The lid of a drone hangs on a cord when it is open, and a receiver's lead runs from lid to body beside it. The lid needs a small holding point for each; one design should serve both.

- It goes on the flat inner face of the lid's ASA wall, which is 2 mm thick. Nothing may show or leak outside.
- Cord: 2 mm nylon, knotted.
- Lead: 3.5 mm in diameter, running along the wall, held by a cable tie 2.5 wide and 0.9 thick.
- Lid and receiver weigh about 0.3 kg. Allow 15 N for a jerk on the cord.
- Rain may reach it while the lid is open; -20 to 45 °C.
- 180 a year.

A screw would pierce the lid, so the anchor is glued. I print it in ASA, the lid's own plastic, so that one adhesive suits both.

Its back is a plate 12 × 10 mm and 1.5 mm thick. Over those 120 mm², a 15 N jerk averages only 0.13 MPa in the glue. A shelf 3 mm thick stands out from the lower edge, 7.4 mm from the wall in all.

One slot of 2.4 × 4 mm through the shelf, next to the back, does both jobs. The 2 mm cord passes through it and is stopped by its knot. The tie passes through it too and goes round the outer bar. That bar is 3.5 mm deep, as wide as the lead that lies on it, so the tie draws the lead down without pinching it against the wall.

It is printed standing on its shelf.

The model, in CadQuery:

```python
"""Lid anchor."""

import cadquery as cq

ANCHOR_W = 12
ANCHOR_T = 3
ANCHOR_H = 10
ANCHOR_BACK = 1.5
ANCHOR_SLOT = (2.4, 4)
RECEIVER_LEAD_D = 3.5
ANCHOR_OUT = ANCHOR_BACK + ANCHOR_SLOT[0] + RECEIVER_LEAD_D

sunk = 0.0

slot = (
    cq.Workplane("XY")
    .center(-ANCHOR_BACK - ANCHOR_SLOT[0] / 2, 0)
    .rect(*ANCHOR_SLOT)
    .extrude(ANCHOR_T)
)

shelf = (
    cq.Workplane("XZ")
    .polyline([
        (-ANCHOR_OUT, 0),
        (sunk, 0),
        (sunk, ANCHOR_H),
        (-ANCHOR_BACK, ANCHOR_H),
        (-ANCHOR_BACK, ANCHOR_T),
        (-ANCHOR_OUT, ANCHOR_T),
    ])
    .close()
    .extrude(ANCHOR_W / 2, both=True)
    .cut(slot)
)

result = shelf
```
